- Keeps a live copper ring off the steel plate that it is mounted on. The ring collects welding current from brushes.
- Copper ring: outside 350, bore 150, flat back. Datum: its centre.
- Eight M6 screws on a 316 circle, at 22.5° and every 45° from there, clamp it to the plate. Insulating bushes keep them off the copper.
- Two live copper posts, hexagons 30 across flats, run from the ring's back through the plate, on the same circle at 135° and 180°.
- A slip ring, 80 across, passes through the middle.
- A raised steel rim with a 412 opening surrounds the place.
- Up to 100 V; 1000 A flows in the ring.
- Copper and carbon dust from the brushes settles here.
- The ring must stay flat under its screws.
- 24 a year.

At 100 V a thin sheet would insulate. Conductive dust creeping round its edge is the real risk. So the sheet stands out 10 mm beyond the copper at both rims: 370 mm outside, with a 130 mm bore. It still clears the steel rim by 21 mm and the slip ring by 25.

It is cut from 3 mm phenolic laminate. The laminate is hard and doesn't creep much under screws, so the ring stays flat and clamped. A soft plastic would let the screws go slack as the copper warms.

The eight screw holes are 6.6 mm. The two holes for the posts are hexagons 32 mm across flats, turned like the posts with a flat facing outward. A round hole of 36 mm, just over the 34.6 mm across a post's corners, would be too wide: it reaches 158 + 18 = 176 mm from the centre, and the copper ends at 175. That leaves a slit 1 mm wide and some 12 mm long past the ring's rim, where dust gets through to the gap between post and plate. The hexagons' corners reach 174.2 mm and stay under the copper. They leave 1 mm round each post, so the posts must be turned to suit, within 7°, before they are tightened on the ring. A cut sheet needs no tool, which suits 24 pieces a year.

The part in FreeCAD (millimetres):

```python
"""Ring insulator."""

import math
import FreeCAD as App
import Part
from FreeCAD import Vector

CLEAR = {3: 3.4, 4: 4.5, 5: 5.5, 6: 6.6, 8: 9, 10: 11, 12: 13.5, 16: 17.5, 20: 22, 24: 28}
INSULATION_T = 3
CONTACT_OD = 350
CONTACT_BORE = 150
CONTACT_PCD = 316
CREEPAGE = 10
RETURN_POST_AF = 30
RETURN_POST_ANGLES = (180, 135)


def polar(r, angle):
    return r * math.cos(math.radians(angle)), r * math.sin(math.radians(angle))


def ring(pcd, n):
    """n points on a bolt circle, straddling the x axis."""
    return [polar(pcd / 2, (k + 0.5) * 360 / n) for k in range(n)]


CONTACT_BOLTS = ring(CONTACT_PCD, 8)
RETURN_POSTS = [polar(CONTACT_PCD / 2, a) for a in RETURN_POST_ANGLES]

sheet = Part.makeCylinder(CONTACT_OD / 2 + CREEPAGE, INSULATION_T)
holes = [Part.makeCylinder(CONTACT_BORE / 2 - CREEPAGE, INSULATION_T)]
holes += [Part.makeCylinder(CLEAR[6] / 2, INSULATION_T, Vector(x, y, 0)) for x, y in CONTACT_BOLTS]

# hexagons turned like the posts, so that their corners stay under the copper
corners = [Vector(x, y, 0) for x, y in ring((RETURN_POST_AF + 2) / math.cos(math.pi / 6), 6)]
hexagon = Part.Face(Part.makePolygon(corners + corners[:1])).extrude(Vector(0, 0, INSULATION_T))
for (x, y), angle in zip(RETURN_POSTS, RETURN_POST_ANGLES):
    post = hexagon.copy()
    post.Placement = App.Placement(Vector(x, y, 0), App.Rotation(Vector(0, 0, 1), angle))
    holes.append(post)

result = sheet.cut(holes)
Part.show(result)
```
